Two hobby servos form the hip of a robot leg, and this part joins them into one rigid block.

- Each case is 40 x 20 mm and 37 mm tall, with plain broad sides. Its output axis is 10 mm from one end, midway across the width.
- The swing servo stands upright. The lift servo lies outside it, broad side facing broad side, with its long end up.
- The lift axis is level, 22 mm outside the swing axis and 8 mm above the swing servo's back. The lift servo's back is flush with the swing servo's long end.
- On each facing side, a lip 17 mm long and 1.3 mm thick stands out at the back edge and reaches 1.5 mm up the case. Its middle is 3 mm from the output axis, toward the long end.
- Both servos' covers must still come off; only the zone 9 to 23 mm from each back is fixed case.
- Load: 17 N upward, 59.5 mm outside the lift axis.
- Needed: six a year.

Two half cases take 20 of the 22 mm between the axes, so a 2 mm plate fills the gap exactly. The facing sides have no screw points, which leaves bonding.

I cut a 38 mm square from aluminium 5052-H32 by laser. Two edges carry notches, 17.3 mm long and 1.5 mm deep, for the lips. They place both servos and set their right angle, so gluing needs no jig. Small 0.3 mm chamfers lead the lips in.

Each face has a milled bed for epoxy, 32 x 11 mm and 0.2 mm deep. The cases bear on the metal round it, so the glue's thickness is set. The beds lie 10.5 to 21.5 mm from each back, on the fixed case only, and the covers stay free.

The swing servo's bed is the worse loaded: 17 N at 71.5 mm is 1.2 N m, and over 32 x 11² / 6 = 645 mm³ that makes about 1.9 MPa at its edge. A bonded sample should confirm it.

The part in CadQuery (millimetres):

```python
"""Hip plate. The swing servo is bonded under z = 0 and the lift servo on top, each by its middle case alone, so that its covers still come off."""

import cadquery as cq

SERVO_L = 40
SERVO_NEAR = 10  # output axis to the short end
SERVO_FAR = SERVO_L - SERVO_NEAR
SERVO_SEAMS = (9, 23)
PAD = 23
LIP_H = 1.5
CUTOUT_FROM = 5.5
LEAD_IN = 0.3
HIP_PLATE, HIP_PLATE_T, HIP_PLATE_CORNER = 38, 2, 1.5
SWING_DROP = 8  # lift axis down to the swing servo's back
NOTCH_PLAY = 0.3  # a notch in the plate's edge takes the lip at each servo's back
GLUE_L, GLUE_W, GLUE_R, GLUE_GAP = 32, 11, 3, 0.2  # a bed of epoxy in each face, between the servo's seams
GLUE_OFF = HIP_PLATE / 2 - sum(SERVO_SEAMS) / 2  # plate's centre to the middle of a servo's middle case


def hip_outline():
    """x runs across the leg, y up. The swing servo's back lies along the lower edge and the lift servo's along the right, each with its lip in a notch."""
    half, lip = HIP_PLATE / 2, PAD / 2 + CUTOUT_FROM
    middle = lip / 2 - CUTOUT_FROM  # servo's axis to the middle of a lip

    def at_notch_mouth(edge):
        c = edge.Center()
        return (c.x > half - 0.01 or c.y < 0.01 - half) and min(abs(c.x), abs(c.y)) < half - HIP_PLATE_CORNER - 0.01

    swing_notch = (
        cq.Workplane("XY")
        .center(half - SERVO_FAR + middle, -half)
        .rect(lip + NOTCH_PLAY, 2 * LIP_H)
        .extrude(HIP_PLATE_T)
    )
    lift_notch = (
        cq.Workplane("XY")
        .center(half, SWING_DROP - half + middle)
        .rect(2 * LIP_H, lip + NOTCH_PLAY)
        .extrude(HIP_PLATE_T)
    )
    return (
        cq.Workplane("XY")
        .rect(HIP_PLATE, HIP_PLATE)
        .extrude(HIP_PLATE_T)
        .edges("|Z")
        .fillet(HIP_PLATE_CORNER)
        .cut(swing_notch)
        .cut(lift_notch)
        .edges("|Z")
        .filter(at_notch_mouth)
        .chamfer(LEAD_IN)
    )


swing_glue = (
    cq.Workplane("XY")
    .center(0, -GLUE_OFF)
    .rect(GLUE_L, GLUE_W)
    .extrude(GLUE_GAP)
    .edges("|Z")
    .fillet(GLUE_R)
)
lift_glue = (
    cq.Workplane("XY")
    .workplane(offset=HIP_PLATE_T)
    .center(GLUE_OFF, 0)
    .rect(GLUE_W, GLUE_L)
    .extrude(-GLUE_GAP)
    .edges("|Z")
    .fillet(GLUE_R)
)

plate = hip_outline().cut(swing_glue).cut(lift_glue)

result = plate
```
